A firefighting robot's water main ends at its tail in a joint where the hose inlet plugs in and is bolted on. Design the main's half of that joint.
- Main: stainless pipe 88.9 × 3, square end, on the joint's axis, arriving from the front.
- Inlet: a spigot of 89.84 enters 14 deep from your rear face. Its O-ring, 84 × 3.5, lies 6.2 to 11 behind that face in a groove of 84.4 root.
- Four M10 × 30 screws come from the inlet's side on a 128 × 98 rectangle (wide × high), after passing 13 mm of plate. Nobody can reach behind.
- Pressure 10 bar, test 16 bar; one hose may pull with 3.5 kN, 141 beside the axis.
- Room about the axis: 88 to each side, 67 below, 75 above.
- Fresh or foul water, frost, 100 a year.

The joint must seal on a bore and hold against pressure: 1.6 MPa on 90 mm is 10.2 kN. With a hose pulling off-centre, the worst of four screws carries 13.7 / 4 + 3.5 × 141 / (2 × 128) = 5.4 kN.

I cut a 160 × 130 plate of 304 by laser, since it welds to the stainless pipe and doesn't rust under the seal. It is 20 thick. The screws reach 17 into it, so the threads sit in the plate itself and need no nuts behind.

The through bore of 83 matches the pipe's inside, and the pipe butts on the front face. From the rear a 90 mm bore goes 15 deep, which leaves 1 mm beyond the spigot's tip. A 30 degree lead-in, 2.5 deep, lets the O-ring enter without being cut, and ends well before the ring's place. Welding would pull a finished bore out of round, so boring and tapping come after it.

The model, in CadQuery:

```python
"""Main flange. z runs to the rear from the front face, where the pipe butts; x lies across, y up."""

import math
import cadquery as cq

INLET_PLATE = (160, 130)
INLET_SCREWS = (128, 98)
MAIN_FLANGE_T = 20
SEAL_D = 90
EASE, EASE_ANGLE = 2.5, 30  # the lead-in of a bore that an O-ring enters
EASE_OUT = EASE * math.tan(math.radians(EASE_ANGLE))


def inlet_plate(thickness, bore, holes):
    return (
        cq.Workplane("XY")
        .box(*INLET_PLATE, thickness, centered=(True, True, False))
        .edges("|Z")
        .fillet(12)
        .faces(">Z")
        .workplane(origin=(0, 0, thickness))
        .hole(bore)
        .faces(">Z")
        .workplane(origin=(0, 0, thickness))
        .rarray(*INLET_SCREWS, 2, 2)
        .hole(holes)
    )


blank = inlet_plate(MAIN_FLANGE_T, 83, 10)
seat = (
    cq.Workplane("XZ")
    .moveTo(0, MAIN_FLANGE_T - 15)
    .lineTo(SEAL_D / 2, MAIN_FLANGE_T - 15)
    .lineTo(SEAL_D / 2, MAIN_FLANGE_T - EASE)
    .lineTo(SEAL_D / 2 + EASE_OUT, MAIN_FLANGE_T)
    .lineTo(0, MAIN_FLANGE_T)
    .close()
    .revolve(360, (0, 0, 0), (0, 1, 0))
)

result = blank.cut(seat)
```
